Under a robot vacuum cleaner's brush roller goes a guard that the owner removes by hand to clear hair. Datum: the floor midway between the wheels; front −y, mm.
- Housing: bay x −110.5 to 94, y ±32, roof at z 19.5, walls ending at z 12.7. Upward-facing sills at z 17.4 in front (10 wide, x −66, −36, 24, 67) and z 14 behind (18 wide, x ±57).
- Surrounding underside at z 10, open over x −110.6 to 97.3, y ±32.9; behind each rear sill a finger recess 18 wide rises to z 10.9 and runs back to y 45. Stay above z 8.
- Roller: axis y −5, z 22; bristles 47.6 across, with gaps at the wires; end flanges 27 across at x −97 and 87; a 15.5 felt washer turns at its left end. There the gear case's round pilot, 19.3 across on the roller's axis, reaches in to x 93.7.
- Its right bearing block, 16 square, x −107.6 to −99.2, must be held up at z 14.
- Carry two 1.2 wires at x −35.6 and 25.6, with legs at y −26 and 15, and a rubber strip with a tongue 1.8 thick at y 22.
- Door sills may lift the 3.5 kg robot here.

The roller's end flanges reach down to z 8.5, into the guard, so its mouth must clear them: it is 186 mm long, 1 mm more at each end. The bristles set its width: at the plate's top, z 11.8, they are 2 × √(23.8² − 10.2²) = 43 mm across, and the mouth is 47 mm wide.

The plate is flush with the underside at the front. From there a frame slopes down to z 8.6 and works as a ramp for sills. An upward push seats the guard's rim on the housing's roof, so the latches don't carry the robot.

In front, four barbed tongues hook over the sills. Behind, two loops 1 mm thick and 16 mm wide act as springs; finger tabs at their lower ends draw the barbs in.

A wall behind the mouth leads dirt up and shuts the latches off from the air. A groove takes the strip's tongue, bosses with moulded holes take the wires, and a rib holds the bearing block up. A round notch lets the felt washer turn.

PC-ABS, injection moulded, is tough enough for the springs. Two slides form the barbs' undersides.

CAD program (CadQuery, mm):

```python
"""Guard."""

import math
import cadquery as cq

WALL, DRAFT, SHUT_OFF = 2.5, 0.6, 4  # edges on which the mould's halves shut lean by SHUT_OFF degrees
ROOT_BLEND = 0.6
SIDES = (1, -1)  # left, right
BASE = 10
DECK = 22
ROLLER_X = -5
ROLLER_Y = -5
ROLLER_Z = 22
TUFT_PITCH = 5.1
WIRE_X = 6 * TUFT_PITCH
WIRE_D = 1.2
WIRE_Y = (-26, 15)
WIRE_TOP = 17
BAY_X = (-110.5, 94)
BAY_Y = (-32, 32)
FLANGE_Z = DECK - WALL
GUARD_Z, GUARD_T, MOUTH_X, MOUTH_Y = 8.6, 1.8, (-98, 88), (-28, 19)  # the roller's caps dip into the mouth, and run clear of its ends
GUARD_FRAME_X, GUARD_RAMP_Y = (-102.5, 92), 10  # the guard is flush with the bottom; the frame round its mouth stands out toward the rear, as a ramp
CATCH_Z, LEDGE_Z, BARB, LOOP_T, LOOP_GAP, LOOP_W = 17.4, 14, 0.8, 1, 3.5, 16  # the guard's front catches and sprung rear latches
FRONT_CATCHES = [-66, -36, 24, 67]
LATCHES = [-57, 57]
BLOCK_W = 16
BLOCK_X = (-107.6, -99.2)


def centred(w, h, at):
    """The x and y ranges of a rectangle about a point."""
    return (at[0] - w / 2, at[0] + w / 2), (at[1] - h / 2, at[1] + h / 2)


def block(xs, ys, z0, z1, draft=DRAFT, r=0):
    """The rectangle at z0, run to z1 and narrowing by the draft; a negative draft widens it. r rounds its upright edges."""
    def section(inset=0):
        sketch = cq.Sketch().rect(xs[1] - xs[0] - 2 * inset, ys[1] - ys[0] - 2 * inset)
        return sketch.vertices().fillet(r - inset) if r else sketch

    base = cq.Workplane("XY", origin=(sum(xs) / 2, sum(ys) / 2, z0))
    if not draft:
        return base.placeSketch(section()).extrude(z1 - z0)
    end = section(abs(z1 - z0) * math.tan(math.radians(draft)))
    return base.placeSketch(section(), end.moved(cq.Location(cq.Vector(0, 0, z1 - z0)))).loft(ruled=True)


def profile(points, x0, x1):
    """A section of (y, z) points, run from x0 to x1."""
    return cq.Workplane("YZ", origin=(x0, 0, 0)).polyline(points).close().extrude(x1 - x0)


FELT = (9.9, 15.5, 2)
GUARD_TOP, WIRE_PLACES = GUARD_Z + GUARD_T, [ROLLER_X + side * WIRE_X for side in SIDES]
WIRE_ENDS, FLUSH_TOP = [(x, y) for x in WIRE_PLACES for y in WIRE_Y], BASE + GUARD_T
SCRAPER_Y, SCRAPER_TOP = (21.1, 22.9), 13.2  # the strip's tongue stands in a groove of the guard
GUARD_RIM, LOOP_Y = FLANGE_Z - 0.2, (BAY_Y[1] - 0.2 - LOOP_T - LOOP_GAP, BAY_Y[1] - 0.2 - LOOP_T)


def latch_loop(left, right):
    """A rear latch: up from the plate, over, and down to its finger tab. 9 N on the tab draws the barb in."""
    (a, b), t, top, edge = LOOP_Y, LOOP_T, GUARD_RIM, BAY_Y[1] - 0.2
    barb = [(edge, LEDGE_Z + 2.8), (BAY_Y[1] + BARB, LEDGE_Z + 0.6), (BAY_Y[1] + BARB, LEDGE_Z + 0.1), (edge, LEDGE_Z + 0.1)]
    points = [(a - t, GUARD_Z), (a - t + 0.1, top), (edge - 0.1, top), *barb, (edge, GUARD_Z), (b, GUARD_Z), (b - 0.1, top - t), (a + 0.1, top - t), (a, GUARD_Z)]
    loop = profile(points, left, right).edges("|X and >>Z[-2]").fillet(0.6).edges("|X and >Z").fillet(1.4)
    return loop.intersect(block((left + 0.01, right - 0.01), (20, 40), GUARD_Z, FLANGE_Z, draft=SHUT_OFF))


front, rear = BAY_Y[0] + 0.2, BAY_Y[1] - 0.2
guard = block((BAY_X[0] + 0.2, 97), (front, rear), BASE, FLUSH_TOP, draft=0, r=1)
guard = guard.union(profile([(front + 1.5, BASE), (GUARD_RAMP_Y, GUARD_Z), (rear, GUARD_Z), (rear, BASE)], *GUARD_FRAME_X))
guard = guard.union(block((BAY_X[0] + 0.2, BAY_X[1] - 0.2), (front, rear), FLUSH_TOP, GUARD_RIM, r=0.8))
guard = guard.cut(
    block((BAY_X[0] + 1.4, BAY_X[1] - 1.4), (BAY_Y[0] + 1.4, BAY_Y[1] - 1.4), FLANGE_Z, FLUSH_TOP, r=1.1)
    .faces("<Z").edges().fillet(ROOT_BLEND)
)
guard = guard.union(block((BAY_X[0] + 1, BAY_X[1] - 1), (MOUTH_Y[1] + 0.5, MOUTH_Y[1] + 1.9), FLUSH_TOP, GUARD_RIM))  # leads the dirt up, and shuts the latches off from the air way
guard = guard.union(block((MOUTH_X[0] - 1.5, MOUTH_X[1] + 1.5), (MOUTH_Y[1] + 1, SCRAPER_Y[1] + 1.4), FLUSH_TOP, SCRAPER_TOP + 1.4, draft=1))
guard = guard.cut(block(MOUTH_X, (SCRAPER_Y[1] + 1.2, BAY_Y[1] - 1.4), FLANGE_Z, GUARD_TOP))

# the long edges of the trough's floor, and the foot of the dirt's lead on the scraper's ridge
trough = cq.selectors.BoxSelector((MOUTH_X[0] + 1, MOUTH_Y[1] + 1, GUARD_TOP - 0.1), (MOUTH_X[1] - 1, BAY_Y[1], GUARD_TOP + 0.1))
ridge = cq.selectors.BoxSelector((MOUTH_X[0] + 1, MOUTH_Y[1] + 1.5, SCRAPER_TOP + 1.3), (MOUTH_X[1] - 1, MOUTH_Y[1] + 2.5, SCRAPER_TOP + 1.5))
guard = guard.edges(trough + ridge).fillet(ROOT_BLEND)
guard = guard.cut(block((MOUTH_X[0] - 0.1, MOUTH_X[1] + 0.1), SCRAPER_Y, GUARD_Z, SCRAPER_TOP))

for x in FRONT_CATCHES:  # each catch is a tongue of the wall, with a barb
    for side in SIDES:
        guard = guard.cut(block(*centred(1.4, 4.6, (x + side * 4.7, BAY_Y[0])), FLUSH_TOP, FLANGE_Z, draft=-DRAFT))
    barb = [(-0.6, CATCH_Z + 0.1), (BARB, CATCH_Z + 0.1), (BARB, CATCH_Z + 0.4), (-0.4, GUARD_RIM), (-0.6, GUARD_RIM)]
    guard = guard.union(profile([(BAY_Y[0] - d, z) for d, z in barb], x - 3.7, x + 3.7))

for x in LATCHES:
    left, right = x - LOOP_W / 2, x + LOOP_W / 2
    guard = guard.cut(block((left - 1.4, right + 1.4), (LOOP_Y[0], BAY_Y[1] + 1), GUARD_Z, GUARD_TOP, draft=0))
    guard = guard.cut(block((left - 1.4, right + 1.4), (LOOP_Y[0] + 1, BAY_Y[1] + 1), GUARD_TOP, FLANGE_Z, draft=-DRAFT))
    guard = guard.union(latch_loop(left, right))
    guard = guard.union(block((left, right), (LOOP_Y[1], 40), GUARD_Z, GUARD_TOP, draft=0).edges("|Z and >Y").fillet(4))  # finger tab

guard = guard.union(block(*centred(2, 14, (sum(BLOCK_X) / 2, ROLLER_Y)), FLUSH_TOP, ROLLER_Z - BLOCK_W / 2))  # holds the bearing block up
guard = guard.union(block(*centred(1.4, 24, (BAY_X[1] - 1.4, ROLLER_Y)), FLUSH_TOP, GUARD_RIM))
foot = cq.selectors.BoxSelector((BAY_X[1] - 2.5, ROLLER_Y - 12.1, FLUSH_TOP - 0.01), (BAY_X[1] - 2, ROLLER_Y + 12.1, FLUSH_TOP + 0.01))
guard = guard.edges(foot).fillet(ROOT_BLEND)
guard = guard.union(block((BAY_X[1] - 1, BAY_X[1] + 1), (front + 1.5, rear - 1.5), FLUSH_TOP, FLUSH_TOP + 1, draft=0))  # a blend outside the end wall
guard = guard.cut(block((BAY_X[1] - 0.3, 100), (-40, 40), GUARD_RIM, FLUSH_TOP, r=1).faces("<Z").edges().fillet(ROOT_BLEND))
guard = guard.cut(cq.Workplane("YZ", origin=(BAY_X[1] - 3, ROLLER_Y, ROLLER_Z)).circle((FELT[1] + 1.5) / 2).extrude(6))  # the drive cap's felt washer runs here
guard = guard.cut(block(*centred(1, 21, (BAY_X[1], ROLLER_Y)), FLUSH_TOP, FLANGE_Z, draft=-DRAFT))  # and the gear case's pilot here
guard = guard.cut(block(MOUTH_X, MOUTH_Y, GUARD_Z, FLUSH_TOP, draft=0, r=1.5))

for y, edge, z in zip(WIRE_Y, (front + 2.2, MOUTH_Y[1] - 0.8), (FLUSH_TOP, GUARD_Z)):  # the wires' front bends lie level with the bottom
    for x in WIRE_PLACES:
        guard = guard.union(
            cq.Workplane("XY", origin=(x, (y + edge) / 2, z)).slot2D(abs(edge - y) + 3.8, 3.8, 90).extrude(GUARD_T, taper=DRAFT)
        )
        guard = guard.union(
            cq.Workplane("XY", origin=(x, y, z + GUARD_T)).circle(3.7 / 2).extrude(WIRE_TOP + 0.3 - z - GUARD_T, taper=DRAFT)
        )
guard = guard.cut(
    cq.Workplane("XY", origin=(0, 0, GUARD_Z)).pushPoints(WIRE_ENDS).circle((WIRE_D + 0.1) / 2).extrude(WIRE_TOP + 0.3 - GUARD_Z)
)

result = guard
```
